Seven cables, 8 to 18 mm thick, rise through a steel tube in a robot's base and twist by half a turn each way. The tube's lower edge would chafe them, so it needs a guide.

Datum: the tube's lower end face, up positive.
- The tube's bore is 62 mm up to +28 mm and 63 mm above that.
- The casting round the tube has a 70 mm hole that goes on to −4 mm; below it is open room.
- The bundle reaches 27 mm from the axis.
- The guide goes in from below, by hand tools, and must not drop out in cold or after years.
- Indoors, 5 to 40 °C.
- 300 a year.

The cables rub as they twist, so the guide is acetal, which is smooth and springy. At 300 a year it is turned from tube and needs no mould.

Its stem is 62.1 mm in the 62 bore, a light press. Acetal creeps and shrinks in the cold, so the press alone would not hold. A 62.7 mm bead therefore snaps over the tube's step. Its ledge sits at +28.3, 0.3 mm above the step, and a taper above it leads it in. Passing the bore squeezes the bead by 0.7 / 62.7, about 1.1%, which acetal survives.

The bore is 57 mm, 1.5 mm clear of the bundle, and leaves a wall of 2.5 mm. Below the tube a 69 mm collar, 12 mm long, passes the casting's hole and flares inside from 57 to 67 mm, so the cables meet no sharp edge.

CAD program (FreeCAD, mm):

```python
"""Tube mouth."""

import FreeCAD as App
import Part
from FreeCAD import Vector

LEAD_IN = 0.5


def half_section(profile):
    """The face of a profile of (diameter, height) in the XZ plane."""
    points = [Vector(d / 2, 0, z) for d, z in profile]
    return Part.Face(Part.makePolygon(points + points[:1]))


SUMP_FLOOR = 180
TUBE_FOOT = 152
TUBE_BORE = 62
MOUTH_LEDGE = SUMP_FLOOR - TUBE_FOOT + 0.3
MOUTH_BEAD = [(TUBE_BORE + 0.7, MOUTH_LEDGE), (TUBE_BORE + 0.7, 29.5), (TUBE_BORE, 32)]

outside = [
    (69, -12),
    (69, -LEAD_IN),
    (69 - 2 * LEAD_IN, 0),
    (TUBE_BORE + 0.1, 0),
    (TUBE_BORE + 0.1, MOUTH_LEDGE),
    *MOUTH_BEAD,
]
bore = [(67, -12), (62, -10), (58.5, -6), (57, 0), (57, 28), (59, 32)]

result = half_section(outside + bore[::-1]).revolve(Vector(0, 0, 0), Vector(0, 0, 1), 360)
Part.show(result)
```
